Two of these grip blanks on a small air gripper, so 3,000 are needed a year. Each is fixed to a jaw whose flat top is 12 mm wide and has two M3 threads in line with its travel. With the gripper shut, the threads lie 12 and 18.5 mm from its centre, and each jaw opens by 14 mm. The pair must hold blanks from 5 to 28 mm wide, and after refitting the same pieces also blanks from 50 to 65 mm. The gripping face should reach at least 20 mm above the jaw, and may feel the full 400 N at its tip. Sharp raw blanks and coolant wear it.

Both ranges come from one L-shaped piece that can be turned end for end. The foot is 20 x 12 x 7 mm with two 3.4 mm holes, 6.5 mm apart. The upright is 6 mm thick, 26 mm high and stands at one end.

With the uprights inward, the gap runs from 4 to 32 mm. Turned round on the same threads, they give 45 to 73 mm. Both screw heads have room on the foot, the nearer one 1.25 mm clear of the upright.

With 400 N at the tip, the upright bends just above the foot: 400 x 19 / (12 x 6² / 6) = 106 MPa. The foot is stressed more, up to 400 x 22.5 / (8.6 x 7² / 6) = 128 MPa across the nearer screw hole. 7075-T6 yields at roughly 500 MPa, nearly four times as much. A finger 8 mm wide with a 5 mm thick foot would reach 400 x 23.5 / (4.6 x 5² / 6) = 490 MPa there. That leaves only 2% in hand, and it would soon crack if it met that load at every grip. So the finger is as wide as the jaw, and its foot is 7 mm thick. Its M3 x 12 screws reach 5 mm into the jaw's threads. A jammed blank is still to be tested. It is milled from flat bar and drilled in a jig. The metal is left bare, so sharp blanks will wear the gripping face; a worn finger is changed with two screws.

The model, in build123d:

```python
"""Finger, with its upright inward. z = 0 is the jaw's top, x = 0 the thread 12 mm from the gripper's centre, and +X points away from that centre."""

import math
from dataclasses import dataclass
from build123d import *

PITCH = {3: 0.5, 4: 0.7, 5: 0.8, 6: 1, 8: 1.25, 10: 1.5, 12: 1.75, 20: 2.5}


def grid(xs, ys):
    return [(x, y) for x in xs for y in ys]


def tap_drill(size):
    return {8: 6.8, 12: 10.2}.get(size, size - PITCH[size])


@dataclass
class Holes:
    """A pattern of drilled, tapped or reamed holes. sunk: diameter and depth of a counterbore; bored: the depth of the tap drill, where it is not the usual one."""

    name: str
    face: Plane
    points: list
    d: float
    depth: float
    kind: str = "drill"
    through: bool = False
    sunk: tuple = ()
    stock: float = 0
    bored: float = 0

    @property
    def pilot(self):
        return tap_drill(self.d) if self.kind == "tap" else self.d - 0.2 if self.kind == "ream" else self.d

    @property
    def pilot_depth(self):
        if self.through or self.kind == "drill":
            return self.depth
        return self.bored or self.depth + (3 * PITCH[self.d] if self.kind == "tap" else 0.5)

    def cut(self):
        r, pilot = self.d / 2, self.pilot / 2
        outline = [(0, self.stock), (r, self.stock), (r, -self.depth)]
        if self.sunk:
            outline[1:2] = [(self.sunk[0] / 2, self.stock), (self.sunk[0] / 2, -self.sunk[1]), (r, -self.sunk[1])]
        if self.pilot_depth > self.depth:
            outline += [(pilot, -self.depth), (pilot, -self.pilot_depth)]
        point = 0 if self.through else pilot * math.tan(math.radians(20))
        with Locations(*self.places()):
            add(spun(outline + [(0, -self.pilot_depth - point)]), mode=Mode.SUBTRACT)

    def places(self, lift=0):
        return [self.face.location * Pos(x, y, lift) for x, y in self.points]


FINGER_SIZE = (20, 12, 26)  # as wide as the jaw
FINGER_HOLES = Holes("screws", Plane.XY.offset(7), grid((0, 6.5), (0,)), 3.4, 7, through=True)  # for M3 x 12, through the whole foot


def spun(outline):
    """The solid that an outline of (radius, z) sweeps about Z; a third number rounds that corner."""
    with BuildPart() as body:
        with BuildSketch(Plane.XZ) as section:
            Polygon(*[corner[:2] for corner in outline], align=None)
            for r, z, radius in (corner for corner in outline if len(corner) == 3):
                fillet(section.vertices().sort_by_distance((r, z, 0))[0], radius)
        revolve(axis=Axis.Z)
    return body.part


def block(xs, ys, zs, corner=0, mode=Mode.ADD):
    with BuildSketch(Plane.XY.offset(zs[0])) as plan:
        with Locations((sum(xs) / 2, sum(ys) / 2)):
            Rectangle(xs[1] - xs[0], ys[1] - ys[0])
        if corner:
            fillet(plan.vertices(), corner)
    extrude(plan.sketch, zs[1] - zs[0], mode=mode)


def machined(blank, cuts=(), cores=()):
    """A blank, less its cores, with its machined features."""
    with BuildPart() as piece:
        add(blank)
        for core in cores:
            add(core, mode=Mode.SUBTRACT)
        for feature in cuts:
            feature.cut()
    return piece.part


def point(frame, *at):
    return [round(v, 3) for v in (frame * Pos(Vector(*at))).position]


length, width, height = FINGER_SIZE
with BuildPart() as finger:
    block((-length / 2, length / 2), (-width / 2, width / 2), (0, FINGER_HOLES.depth))
    block((-length / 2, 6 - length / 2), (-width / 2, width / 2), (0, height))

result = machined(finger.part, [FINGER_HOLES])
```
